Wet concrete thrown back by a screed's working head must be kept off the hoses beside the front axle. A removable screen is wanted that covers 170 mm sideways from a vertical line of two M6 threads, 139 mm apart, and is at least 190 mm high. The threads are in a steel strip whose edge lies 16 mm inboard of that line; the strip's face is 6 mm behind the front of the frame post, and nothing may project beyond the post. Expect daily hosing and a 50 N push at the free edge. 150 a year.

The screen is held along one side only, so it works as a cantilever 160 mm long beyond the strip. A flat 2 mm DC01 sheet, 194 x 199 mm, is enough: 50 N x 160 mm = 8,000 N·mm on a section modulus of 133 mm³ gives 60 MPa, and the edge moves about 2.5 mm.

Its thickness and the 3.3 mm button heads add up to 5.3 mm, inside the 6 mm recess. Two 6.6 mm holes stand 18 mm from the edge and 30 mm from top and bottom. With two screws undone, the hoses can be reached. The outline is laser-cut without bends, its corners have a 10 mm radius so that they don't catch hands or hoses, and powder coat protects it from cement and water.

The model, in FreeCAD:

```python
"""Front guard."""

import FreeCAD as App
import Part
from FreeCAD import Vector

FORE = Vector(1, 0, 0)
CLEAR = {3: 3.4, 4: 4.5, 5: 5.5, 6: 6.6, 8: 9, 10: 11, 12: 13.5, 16: 17.5, 20: 22}
SKIN = 2
GUARD_Y = (-314, -120)
GUARD_Z = (405, 604)
GUARD_SCREWS = [(-296, 435), (-296, 574)]


def facing(y, z):
    """A point in machine coordinates (y to the left from the middle, z up from the floor); the piece's origin is at the first screw."""
    return Vector(0, y - GUARD_SCREWS[0][0], z - GUARD_SCREWS[0][1])


guard = Part.makeBox(SKIN, GUARD_Y[1] - GUARD_Y[0], GUARD_Z[1] - GUARD_Z[0], facing(GUARD_Y[0], GUARD_Z[0]))
corners = [e for e in guard.Edges if abs(e.Length - SKIN) < 1e-6]
guard = guard.makeFillet(10, corners)

for y, z in GUARD_SCREWS:
    guard = guard.cut(Part.makeCylinder(CLEAR[6] / 2, SKIN + 2, facing(y, z) - FORE, FORE))

result = guard
Part.show(result)
```
